- Closes the service opening in the back of a serving robot's body. Staff remove it to change batteries and reach the circuit boards.
- The body is a 466 mm aluminium cylinder. The opening is 340 mm high and spans 52° of the circumference.
- M4 nuts sit in the body wall 28.5° to each side of the opening's centreline, at mid-height and 170 mm above and below it.
- The skirt's top edge lies 198 mm below mid-height and must stay free.
- Boards, motor drivers and charging batteries inside give off heat; there is no fan.
- Guests see this side, so the hatch should follow the body closely.
- Yearly need: 150.

A cover that lies on the outside of the cylinder needs no frame or rebate in the opening. It is 2 mm aluminium, laser-cut flat, rolled to a 233 mm inner radius and painted like the body.

It spans 62° and is 368 mm high. That laps the opening by about 20 mm at each side, enough for the screws, and by 14 mm at top and bottom. The lower edge ends 184 mm below the middle, clear of the skirt. Six 5 mm holes leave the M4 screws half a millimetre all round, so small errors in the rolling don't matter.

Cooling relies on warm air rising. There are two rows of seven slots, 240 mm apart in height, so that air enters low and leaves high. Each slot is 50 x 4 mm, which makes about 2,750 mm² in all. They are cut with the outline and cost no extra operation.

CAD program (CadQuery, mm):

```python
"""Hatch."""

import math
import cadquery as cq

SHEET = 2
BARREL_R = 233  # rolled from aluminium sheet
COVER_ANGLE = 31
COVER_SCREW_ANGLE = 28.5
COVER_LAP = 14
HATCH_H = 340
SIDES = (1, -1)


def polar(r, *angles):
    return [(r * math.cos(math.radians(a)), r * math.sin(math.radians(a))) for a in angles]


HATCH_SCREWS = [(90 + s * COVER_SCREW_ANGLE, k * HATCH_H / 2) for s in SIDES for k in (-1, 0, 1)]


def on_barrel(angle, z, r=BARREL_R):
    x, y = polar(r, angle)[0]
    return cq.Workplane(cq.Plane(origin=(x, y, z), xDir=(0, 0, 1), normal=(x, y, 0)))


def sector(r0, r1, half):
    """Part of a ring about the back of the barrel."""
    inner = polar(r0, 90 - half, 90, 90 + half)
    outer = polar(r1, 90 + half, 90, 90 - half)
    return (
        cq.Workplane("XY")
        .moveTo(*inner[0])
        .threePointArc(inner[1], inner[2])
        .lineTo(*outer[0])
        .threePointArc(outer[1], outer[2])
        .close()
    )


hatch = sector(BARREL_R, BARREL_R + SHEET, COVER_ANGLE).extrude(HATCH_H / 2 + COVER_LAP, both=True)

for a, z in HATCH_SCREWS:
    hatch = hatch.cut(on_barrel(a, z, BARREL_R + 5).circle(2.5).extrude(-10))

slots = cq.Workplane("XZ").rarray(12, 240, 7, 2).slot2D(50, 4, 90).extrude(-2 * BARREL_R)
hatch = hatch.cut(slots)

result = hatch
```
